- Closes the front of a cylinder's hollow rod and carries the user's tool.
- The rod is 21.9 mm outside before chroming and tapped M18 x 1, 22 deep. Datum: its front face.
- In front, the user needs M12 x 1.25, long enough for a 12 mm plate between two nuts, each 10.8 high. The nuts are tightened against a spanner held on this piece.
- The thread's shoulder lies 7 mm ahead of the datum.
- At assembly the rod's seal, wiper and bush slide on over this piece.
- Axial load 1,800 N, peak 2,800 N, push and pull. Across the thread's tip hang 5 kg.
- It is drawn into the rod with 30 N m.
- Yearly need: 300.

Two threads and a collar on one axis make this a turned part, in C45 with zinc plating.

The collar is 21.9 mm, the same as the rod, because the seals must pass over it. Spanner flats are therefore cut into it, 19 mm across and 5.5 long. They take the 30 N m and hold against the user's nuts. The last 1.5 mm of collar stay round, so the rod's face has a full ring to seat on.

The front stud is 40 mm long with its relief, of which plate and nuts use 12 + 21.6 = 33.6 mm. The M18 x 1 plug is 20 mm long and stops 2 mm short of the end of the rod's thread, so the collar seats first.

Both threads end in 2 mm reliefs. The front one, 10.2 mm across, is the weakest section: 2,800 / 82 = 34 MPa from thrust, and 49 N × 40 mm adds 19 MPa of bending.

The part in CadQuery (millimetres):

```python
"""Rod end. X runs toward the rod; zero is the front thread's shoulder, so the rod's front face lies at X = 7."""

import cadquery as cq

LEAD_IN = 0.5
EDGE = 0.3
ROD_D = 22
ROD_PLAY = 0.1
STUD_D = 12
STUD_L = 40
COLLAR_L = 7
COLLAR_AF = 19
PLUG_D, PLUG_L = 18, 20  # thread between rod end and rod
RELIEF_L = 2  # thread reliefs

GROUND_D = ROD_D - ROD_PLAY
STUD_RELIEF_D, PLUG_RELIEF_D, FLAT_L = STUD_D - 1.8, PLUG_D - 1.4, COLLAR_L - 1.5

collar = (
    cq.Workplane("YZ")
    .circle(GROUND_D / 2)
    .extrude(COLLAR_L)
    .faces("<X")
    .chamfer(LEAD_IN)
    .faces(">X")
    .chamfer(EDGE)
)

flats = (  # spanner flats
    cq.Workplane("YZ")
    .rarray(COLLAR_AF + ROD_D, 1, 2, 1)
    .rect(ROD_D, ROD_D)
    .extrude(FLAT_L)
)

stud = (
    cq.Workplane("YZ", origin=(-STUD_L, 0, 0))
    .circle(STUD_D / 2)
    .extrude(STUD_L - RELIEF_L)
    .faces("<X")
    .chamfer(1)
    .faces(">X")
    .workplane()
    .circle(STUD_RELIEF_D / 2)
    .extrude(RELIEF_L)
)

plug = (
    cq.Workplane("YZ", origin=(COLLAR_L, 0, 0))
    .circle(PLUG_RELIEF_D / 2)
    .extrude(RELIEF_L)
    .faces(">X")
    .workplane()
    .circle(PLUG_D / 2)
    .extrude(PLUG_L - RELIEF_L)
    .faces(">X")
    .chamfer(0.7)
)

result = collar.cut(flats).union(stud).union(plug)
```
